An endless track drives both rollers on one side of a pool robot and grips steps and edges. With y along the travel and z up from the floor, it runs over a 15-groove pulley at y 0, z 140 and two 18-groove wheels at y ±165, z 46. All grooves have 10.6 mm pitch and are 3 mm deep, and the flanges leave 23 mm of width. Two plain wheels of 52 mm, at y ±65, z 127, press on its outside. Nothing adjusts the tension. The pulley gives 2.5 N m, and 5 N m at a stall, at a pitch radius of 25.3 mm. The rollers' tyres have a radius of 46 mm, which the track must stay within. Chlorinated water; 40,000 a year.

With no tensioner, the track itself must be the spring. I choose polyurethane and mould the loop of 88 teeth 919 mm long, 2% short of its fitted path round the wheels, 937 mm. On a 22 x 3 mm band that gives about 35 N, taking the modulus as 26 MPa. At a stall the pulley adds 198 N, and 233 N over 66 mm² is 3.5 MPa.

Inner teeth are 2.6 mm high, to clear the groove floors. Lugs stand on every second tooth, 6.5 mm high with rounded ends. On the end wheels their tips reach a radius of 38 mm, inside the tyres' 46 mm.

The mould has the shape in which the track lies on its wheels, so it rests there without being forced out of a circle. It draws sideways, along the teeth and lugs, and is gated on the edge of the band.

CAD program (CadQuery, mm):

```python
"""Track."""

import math
import cadquery as cq

ROLLER_Y, ROLLER_Z = 165, 46
PULLEY_Z = 140
GUIDE_Y, GUIDE_Z = 65, 127
TRACK_W = 22
BAND = 3.0
TOOTH_PITCH, TOOTH_H, LUG_H = 10.6, 2.6, 6.5
WHEEL_TEETH, PULLEY_TEETH, TRACK_TEETH = 18, 15, 88
WHEEL_R, PULLEY_R = (n * TOOTH_PITCH / math.tau for n in (WHEEL_TEETH, PULLEY_TEETH))  # pitch radii
GUIDE_R = 26
TRACK_PRELOAD, TRACK_STRETCH = 4, 1.2  # the track is moulded 2% short: the guide wheels press it in, and the toothed wheels stretch it out to their pitch, so far


def track_run():
    """The pitch line from the pulley's top round the rear roller to the middle of the ground run: (centre, radius, from, to), clockwise where the radius is positive."""
    wheels = [
        (cq.Vector(0, PULLEY_Z), PULLEY_R - TRACK_STRETCH),
        (cq.Vector(GUIDE_Y, GUIDE_Z), TRACK_PRELOAD - GUIDE_R - LUG_H - BAND / 2),
        (cq.Vector(ROLLER_Y, ROLLER_Z), WHEEL_R - TRACK_STRETCH),
    ]
    leaves = [
        math.atan2((b - a).y, (b - a).x) + math.acos((ra - rb) / (b - a).Length)
        for (a, ra), (b, rb) in zip(wheels, wheels[1:])
    ]
    return [
        (*wheel, start, end)
        for wheel, start, end in zip(wheels, [math.pi / 2, *leaves], [*leaves, -math.pi / 2])
    ]


def track_edges(out):
    """Half of the track's line, out from the pitch line."""
    line = None
    for centre, radius, start, end in track_run():
        a, b, c = (
            (centre.x + math.cos(t) * (radius + out), centre.y + math.sin(t) * (radius + out))
            for t in (start, (start + end) / 2, end)
        )
        line = cq.Workplane("YZ").moveTo(*a) if line is None else line.lineTo(*a)
        line = line.threePointArc(b, c)
    return line.lineTo(0, c[1])


def track_spots():
    """Where each tooth of the track stands, with z pointing out of the loop."""
    line, spots = track_edges(0).wire().val(), []
    for k in range(TRACK_TEETH // 2 + 1):
        at, way = line.positionAt(2 * k / TRACK_TEETH), line.tangentAt(2 * k / TRACK_TEETH)
        turn = math.degrees(math.atan2(way.z, way.y))
        for side in (1, -1) if 0 < k < TRACK_TEETH // 2 else (1,):
            spots.append((k, cq.Location((0, side * at.y, at.z), (1, 0, 0), side * turn)))
    return spots


def make_track():
    def loop(out):
        return track_edges(out).close().extrude(TRACK_W)

    lug = (
        cq.Workplane("YZ")
        .polyline([(4.0, 0.8), (2.6, BAND / 2 + LUG_H), (-2.6, BAND / 2 + LUG_H), (-4.0, 0.8)])
        .close()
        .extrude(TRACK_W)
        .edges("|X and >Z")
        .fillet(1.6)
    )
    lug = lug.intersect(
        cq.Workplane("XY")
        .box(TRACK_W, 12, BAND / 2 + LUG_H + 0.1, centered=(False, True, False))
        .edges("|Y and >Z")
        .fillet(3.5)
    )
    tooth = (
        cq.Workplane("YZ")
        .polyline([(1.4, -BAND / 2 - TOOTH_H), (2.6, -0.8), (-2.6, -0.8), (-1.4, -BAND / 2 - TOOTH_H)])
        .close()
        .extrude(TRACK_W)
    )
    flat = loop(BAND / 2).cut(loop(-BAND / 2)).mirror("XZ", union=True)

    spots = track_spots()
    teeth = [tooth.val().moved(spot) for k, spot in spots]
    lugs = [lug.val().moved(spot) for k, spot in spots if k % 2 == 0]
    return flat.union(cq.Workplane("XY").newObject(teeth + lugs))


result = make_track()
```
